- Compound gear in a servo, 400 rpm, 0.04 N m at stall.
- It turns above a fixed hood. Datum: the hood's top, heights in mm, down negative. The hood is 6.4 across at most and reaches down to -4.3. A fixed 1.2 pin stands on it, 7.3 high.
- Driver, 9.0 from the pin: 10 teeth, module 0.3, 25°, shift +0.3, from -2.9 to -1.1.
- Driven wheel, on the driver's axis: 35 teeth, module 0.4, 25°, shift -0.3, from 3.4 to 6.1.
- Backlash 0.045 and 0.04.
- Also on the driver's axis, a pinion 7.4 across fills -1.0 to 3.4.
- Below, another gear's top face lies at -2.9 and screw heads at -3.0. The housing's pin socket begins at 6.2.
- -10 to 60 °C, greased.
- 200,000 a year.

The hood stands where a normal hub would be, so this gear becomes a bell over it. The 50-tooth wheel is its foot, 1.3 mm thick, and the 10-tooth pinion stands on its roof. The hollow is 7.2 mm across at the mouth, 0.4 mm clear of the hood all round, with 1.1 mm walls.

Inside the roof a small hub rides 0.1 mm above the hood. From there the 1.25 mm bore guides the gear over 6 mm of pin, which keeps it from tilting between two meshes at different heights.

The pinion carries 0.04 / 0.002 = 20 N. If one tooth took it all at its tip, 16.3 N would bend it on a lever of 0.80 mm. With 2.7 mm of face and a root 0.775 mm thick that is 6 × 16.3 × 0.80 / (2.7 × 0.775²) = 48 MPa; acetal yields near 65 MPa cold and 45 at 60 °C, so a lone tooth would give in a hot stall. But the contact ratio is 1.33, and near the tip the next tooth shares the load. At the highest point where one tooth bears it alone, the root sees 6 × 19 × 0.46 / (2.7 × 0.79²) = 31 MPa, which holds hot too. A collar 1.6 mm high braces the foot of the teeth.

It is injection moulded through three gates under the foot. Only 0.3 mm is free there, so the stubs stand in wells 0.5 mm deep.

The model, in CadQuery:

```python
"""Second gear. Z = 0 is the foot's underside, 2.6 below the hood's top; HOOD_Z and SECOND_Z are heights in the whole servo."""

from math import acos, cos, pi, radians, sin, tan
import cadquery as cq

STAGES = [(0.3, 9, 51, 20, 0.45, 0, 0.18),  # module, pinion teeth, wheel teeth, pressure angle, shift (+ pinion, - wheel), thinning of pinion and wheel in modules
          (0.3, 10, 50, 25, 0.3, -0.05, 0.2), (0.4, 10, 35, 25, 0.3, -0.1, 0.2), (0.4, 16, 41, 22.5, 0.2, 0.15, -0.05)]
LEAD_IN, ROOT_R = 0.3, 0.4  # chamfers at seats and radii in inside corners
HOOD_Z = 27.5
END_PLAY = 0.1
SECOND_Z, SECOND_FACE, SECOND_H = 24.9, 1.3, 8.7
BELL_R, BELL_WALL, BELL_DEEP, COLLAR_H = 3.6, 1.1, 3.0, 1.6
HUB_D, GEAR_BORE = 2.8, 1.25
GATES = 3
SECOND_GATE_R = 5.0
WELL_D = 2.0
WELL_DEEP = 0.5


def tip_radius(module, teeth, shift, *_):
    return module * (teeth / 2 + 1 + shift)


def toothed(height, module, teeth, shift, pressure_angle, thinning):
    """Involute teeth with a full root radius, one of them on +X."""
    pressure = radians(pressure_angle)
    base, tip = module * teeth / 2 * cos(pressure), tip_radius(module, teeth, shift)
    start, root = tip - 2 * module, tip - 2.25 * module

    def flank(r, side):
        roll = acos(min(base / r, 1))
        half_gap = (pi / 2 - 2 * shift * tan(pressure) + thinning) / teeth - (tan(pressure) - pressure) + (tan(roll) - roll)
        return r * cos(half_gap), side * r * sin(half_gap)

    radii = [start + 0.41 * module * k for k in range(6)]
    left, right = [flank(r, 1) for r in radii], [flank(r, -1) for r in radii]
    gap = (
        cq.Workplane("XY")
        .spline(left)
        .lineTo(tip + module, 0)
        .lineTo(*right[-1])
        .spline(right[::-1])
        .threePointArc((root, 0), left[0])
        .close()
        .extrude(height)
        .val()
    )
    gaps = cq.Workplane("XY").polarArray(0, 0, 360, teeth).eachpoint(lambda loc: gap.moved(loc))
    return (
        cq.Workplane("XY")
        .circle(tip)
        .extrude(height)
        .cut(gaps)
        .rotate((0, 0, 0), (0, 0, 1), 180 / teeth)
    )


def pinion_of(stage):
    module, teeth, _, pressure_angle, shift, thinning, _ = STAGES[stage]
    return module, teeth, shift, pressure_angle, thinning


def wheel_of(stage):
    module, _, teeth, pressure_angle, shift, _, thinning = STAGES[stage]
    return module, teeth, -shift, pressure_angle, thinning


def cone(bottom_r, top_r, height, z=0):
    return cq.Solid.makeCone(bottom_r, top_r, height, cq.Vector(0, 0, z))


def round_edges(part, radius):
    return part.edges("%CIRCLE").filter(lambda edge: abs(edge.radius() - radius) < 1e-4)


bell_h = BELL_DEEP + BELL_WALL

# The bell that covers the hood, with its thrust hub
gear = toothed(SECOND_FACE, *wheel_of(1)).union(
    cone(BELL_R + BELL_WALL, BELL_R + BELL_WALL - 0.1, bell_h - SECOND_FACE, SECOND_FACE)
)
gear = round_edges(gear, BELL_R + BELL_WALL - 0.1).fillet(ROOT_R + 0.4)
gear = round_edges(gear, BELL_R + BELL_WALL).fillet(ROOT_R)
gear = gear.cut(cone(BELL_R, BELL_R - 0.1, BELL_DEEP))
gear = round_edges(gear, BELL_R - 0.1).fillet(ROOT_R)
hub = cq.Workplane("XY", origin=(0, 0, HOOD_Z + END_PLAY - SECOND_Z)).circle(HUB_D / 2).extrude(BELL_WALL)
gear = gear.union(hub)

# wells keep the gates' stubs off the first gear and the motor screws
well = cone(WELL_D / 2, WELL_D / 2 - 0.05, WELL_DEEP)
wells = cq.Workplane("XY").polarArray(SECOND_GATE_R, 0, 360, GATES).eachpoint(lambda loc: well.moved(loc))
gear = gear.cut(wells)

# A collar braces the pinion's teeth up to the third gear's wheel
pinion_tip = tip_radius(*pinion_of(2))
pinion = toothed(SECOND_H - bell_h - COLLAR_H, *pinion_of(2)).translate((0, 0, bell_h + COLLAR_H))
gear = gear.union(cone(pinion_tip + 0.2, pinion_tip + 0.1, COLLAR_H, bell_h)).union(pinion)

gear = gear.cut(cq.Workplane("XY").circle(GEAR_BORE / 2).extrude(SECOND_H))
gear = round_edges(gear, GEAR_BORE / 2).edges("<Z").chamfer(LEAD_IN)

result = gear
```
